A buoy's probes hang on a square stainless staff, 20 mm wide with 2.4 mm corner radii. Your part guides it and hangs on the stern. Staff and guide must lift off upward together, once a hand nut is removed.

Zero is the staff's axis and the top of the stern ledge; y runs rearward.
- The ledge spans y = 35 to 60. An M8 stud rises 35 mm from it at y = 50; the nut's hub is 18 mm across. The rim behind has a gap 66 mm wide.
- The probe holder stops against your underside at z = -87, and the staff's handle, which reaches back to y = 15, against a face at z = -17.
- An M10 knob screw comes from the right at z = -42 and presses on the staff.
- A motor housing stands ahead, from y = -19.

With the probes lowered, a boat may knock them with 100 N from any side, 384 mm below the ledge. Fresh water, grit, 100 a year.

The staff has to slide when wet and gritty, without grease, so I mill the guide from acetal. Its way is 70 mm long and 20.4 square. The corners are relieved, so the staff bears on its flats and grit has somewhere to go. The knob's M10 thread is cut straight into the right side.

Above the way, the body steps back to a riser 17.5 mm thick and 64 wide, which leaves the handle free to land at z = -17. The knock bends this riser with 38 N m: 38,000 / 3,270 = 12 MPa.

A foot 24 mm high lies across the whole ledge and 5 mm beyond, so its rounded corners take nothing from the heel. The heel bears 10 mm behind the stud, which then pulls 3.85 kN. Under the nut's hub that is 19 MPa, which acetal takes for a moment. A shoulder 0.5 mm ahead of the ledge keeps the guide from turning.

CAD program (FreeCAD, mm):

```python
"""Staff guide. Its foot lies across the stern ledge, whose edge keeps its shoulder from turning.
Here z counts from the guide's underside, so the top of the ledge is at z = 87."""

import math

import FreeCAD as App
import Part
from FreeCAD import Vector

FLOAT_HALF = 360
TUBE = 20
BAR_Y = FLOAT_HALF - 30  # the stud, from the buoy's middle
ANGLE = 25
TRAY_L = 2 * BAR_Y + TUBE
STAFF_Y = BAR_Y - 50
STAFF_WAY = 20.4
WAY_R = 3.5
WAY_CORNER = 7.3
GUIDE_W, GUIDE_H, GUIDE_FRONT, GUIDE_RISER, GUIDE_R = 64, 70, 17, 17, 5  # its way is GUIDE_H long; front and riser count from the staff
GUIDE_SEAT, GUIDE_FOOT, GUIDE_HOLE, GUIDE_PLAY = 87, 24, 8.5, 0.5  # its foot hangs on an M8 stud on the stern ledge, and lifts off with the staff
GUIDE_SHOULDER, GUIDE_BACK = TRAY_L / 2 - ANGLE - GUIDE_PLAY - STAFF_Y, TRAY_L / 2 + GUIDE_R - STAFF_Y  # before the ledge, and beyond its heel
KNOB_D = 10
KNOB_Z = 45


def guide_block(back, z, height):
    block = Part.makeBox(GUIDE_W, GUIDE_FRONT + back, height, Vector(-GUIDE_W / 2, -GUIDE_FRONT, z))
    upright = [e for e in block.Edges if abs(e.CenterOfMass.z - z - height / 2) < 1e-4]
    return block.makeFillet(GUIDE_R, upright)


def staff_way(length):
    """The staff's way: a square hole with a round relief in each corner."""
    side = STAFF_WAY / 2
    end = WAY_CORNER - math.sqrt(WAY_R**2 - (side - WAY_CORNER)**2)
    mid = WAY_CORNER + WAY_R * math.sqrt(0.5)
    edges = []
    for i in range(4):
        turn = App.Rotation(Vector(0, 0, 1), 90 * i)
        a, b, c, d = [turn.multVec(Vector(x, y, 0))
                      for x, y in ((side, -end), (side, end), (mid, mid), (end, side))]
        edges += [Part.LineSegment(a, b).toShape(), Part.Arc(b, c, d).toShape()]
    return Part.Face(Part.Wire(edges)).extrude(Vector(0, 0, length))


part = guide_block(GUIDE_SHOULDER, 0, GUIDE_SEAT)
part = part.fuse(guide_block(GUIDE_BACK, GUIDE_SEAT, GUIDE_FOOT))

# the step on which the handle lands
part = part.cut(Part.makeBox(2 * GUIDE_W, GUIDE_W, GUIDE_H, Vector(-GUIDE_W, GUIDE_RISER - GUIDE_W, GUIDE_H)))
part = part.cut(staff_way(GUIDE_SEAT)).removeSplitter()

bottom = [e for e in part.Edges if abs(e.CenterOfMass.z) < 1e-4]
step = [e for e in part.Edges if abs(e.CenterOfMass.z - GUIDE_H) < 1e-4
        and math.hypot(e.CenterOfMass.x, e.CenterOfMass.y) < 2 * WAY_CORNER]
part = part.makeChamfer(0.5, bottom + step)

part = part.cut(Part.makeCylinder(GUIDE_HOLE / 2, GUIDE_SEAT + 2 * GUIDE_FOOT, Vector(0, BAR_Y - STAFF_Y, 0)))
part = part.cut(Part.makeCylinder(KNOB_D / 2, GUIDE_W / 2, Vector(0, 0, KNOB_Z), Vector(1, 0, 0)))  # M10

result = part
Part.show(result)
```
